This piece carries water from a solenoid valve to a jet nozzle on a washing drone. Datum is the valve's outlet face. The port there is M14 × 1.5, 12 mm deep, and seals on a copper ring 14 × 18 × 1.5 mm. The nozzle has an M10 × 1 male thread 9 mm long and seals on a ring 10 × 13.5 × 1 mm; it points straight away from the valve.

Water flows at 3 L/min and up to 60 bar, through 5 mm passages in both neighbours. Allow for 30 N of recoil along the axis. A mounting plate lies 21 mm below the axis, and a spanner has to fit. The part is always wet and gets splashed from outside. We build 20 a year.

Both ends are threads on one axis, so this is a lathe part. I turn it from 19 mm hexagon bar in 303 stainless, which resists the water and cuts freely. The bar itself supplies the spanner flats, 8 mm long, and their corners reach 11 mm from the axis, well clear of the plate.

The hexagon's face covers the 18 mm copper ring. Beyond it the body is 15 mm across and ends 26 mm from the shoulder, where its face covers the 13.5 mm ring. The male end is 12 mm long; the ring holds it 1.5 mm off the port's floor. A relief of 11.8 × 3 mm lets the thread run out before the shoulder.

At 60 bar, pressure over the 14 mm port pulls with 924 N. The relief's section is 90 mm², so the water adds at most 10 MPa. Tightening loads it far more: 30 N m on the copper ring pulls with about 30 / (0.2 × 0.014) = 10,700 N, or 119 MPa, and about half of that torque twists the neck, for 48 MPa of shear. Together that is √(129² + 3 × 48²) = 154 MPa, against a yield of at least 190 MPa for 303. It holds, but tighten it to 30 N m with a torque wrench, and no harder. A 5 mm bore runs right through and matches the neighbours.

The model, in OpenSCAD:

```openscad
// Lance. A stub lance along z: its male thread below z = 0, the nozzle's thread in its tip.
// z = 0 is the shoulder, which the copper ring holds 1.5 mm off the valve's outlet face.

$fn = 96;
eps = 0.01;

PORT_D = 14;
PORT_LENGTH = 12;
WATER_BORE = 5;
LANCE_HEX = 19;
LANCE_HEX_LENGTH = 8;
LANCE_D = 15;
LANCE_LENGTH = 26;
LANCE_RELIEF = [11.8, 3];
NOZZLE_THREAD = 10;
NOZZLE_PITCH = 1;
NOZZLE_DEPTH = 9;
NOZZLE_DRILL = 12;

relief_d = LANCE_RELIEF[0];
relief = LANCE_RELIEF[1];

// Revolves a half section of [radius, z] about z.
module turned(profile) {
    rotate_extrude() polygon(profile);
}

// A hole down from the lance's tip.
module drill(d, depth) {
    translate([0, 0, LANCE_LENGTH - depth]) cylinder(d = d, h = depth + eps);
}

difference() {
    union() {
        turned([
            [0, -PORT_LENGTH],
            [PORT_D / 2 - 1, -PORT_LENGTH],
            [PORT_D / 2, 1 - PORT_LENGTH],
            [PORT_D / 2, -relief],
            [relief_d / 2, -relief],
            [relief_d / 2, 0],
            [LANCE_D / 2, 0],
            [LANCE_D / 2, LANCE_LENGTH - 0.5],
            [LANCE_D / 2 - 0.5, LANCE_LENGTH],
            [0, LANCE_LENGTH]
        ]);
        cylinder(d = LANCE_HEX / cos(30), h = LANCE_HEX_LENGTH, $fn = 6);
    }
    drill(NOZZLE_THREAD, NOZZLE_DEPTH);
    drill(NOZZLE_THREAD - NOZZLE_PITCH, NOZZLE_DRILL);
    drill(WATER_BORE, LANCE_LENGTH + PORT_LENGTH + eps);
}
```
